- A glossy black cap for the middle of a toy quadcopter's ABS cover. It is for looks and closes the opening; nothing sits in it.
- Datum: the cover's flat underside, at least 24.4 mm across there.
- The opening is 21.1 mm in diameter through a 0.9 mm wall, with a 0.3 mm bead round its upper edge. The cap is fitted from below, before the body is closed.
- A protective hoop round the toy tops out 5.5 mm above the datum; the cap should stay lower, so that the hoop lands first.
- A child pulling or pushing at it must not get it out. Falls from 1.5 m, indoors.
- 200,000 a year.

The cap has to look like one polished surface and stay in, so it is moulded in black ABS in a polished cavity and glued to the cover, which is the same plastic.

It is 21 mm across, 0.1 mm less than the opening. Below, a flange of 22.8 mm laps the cover's underside by about 0.85 mm all round. A pull from above draws the flange against the cover instead of only loading the glue, and the flange gives the glue its area. It also hides the mould gate.

The top stands 3.7 mm above the shoulder, 1.8 mm under the hoop. The wall is 0.9 mm in the middle and just under 1 mm near the rim. The inner corner over the flange is rounded by 0.45 mm, which eases the flow and the stress there. It doesn't help against sink marks: the outer edge is sharp, so the round thickens the corner, to about 1.1 mm, and the gloss along that edge has to be checked for sink on the first mouldings.

The part in CadQuery (millimetres):

```python
"""Dome. Polished black cap; z = 0 is the flange's shoulder."""

import math

import cadquery as cq

WALL = 0.9
DOME_D = 21
DOME_RISE = 2.8
DOME_T = 0.9
DOME_FLANGE_D = 22.8


def crown_mid(top, x, z):
    """Midpoint of the arc that leaves (0, top) level and ends at (x, z)."""
    drop = top - z
    radius = (x**2 + drop**2) / (2 * drop)
    half = math.asin(x / radius) / 2
    return (radius * math.sin(half), top - radius * (1 - math.cos(half)))


r = DOME_D / 2
top = WALL + DOME_RISE
outer = (r - 0.03, WALL + 0.1)
inner = (r - DOME_T - 0.05, WALL - 0.5)

dome = (
    cq.Workplane("XZ")
    .moveTo(0, top)
    .threePointArc(crown_mid(top, *outer), outer)
    .lineTo(r, 0)
    .lineTo(DOME_FLANGE_D / 2, 0)
    .lineTo(DOME_FLANGE_D / 2, -DOME_T)
    .lineTo(r - DOME_T, -DOME_T)
    .lineTo(*inner)
    .threePointArc(crown_mid(top - DOME_T, *inner), (0, top - DOME_T))
    .close()
    .revolve(360, (0, 0), (0, 1))
)
# the inside corner under the crown is the smallest circle
dome = dome.edges("%CIRCLE").edges(cq.selectors.RadiusNthSelector(0)).fillet(DOME_T / 2)

result = dome
```
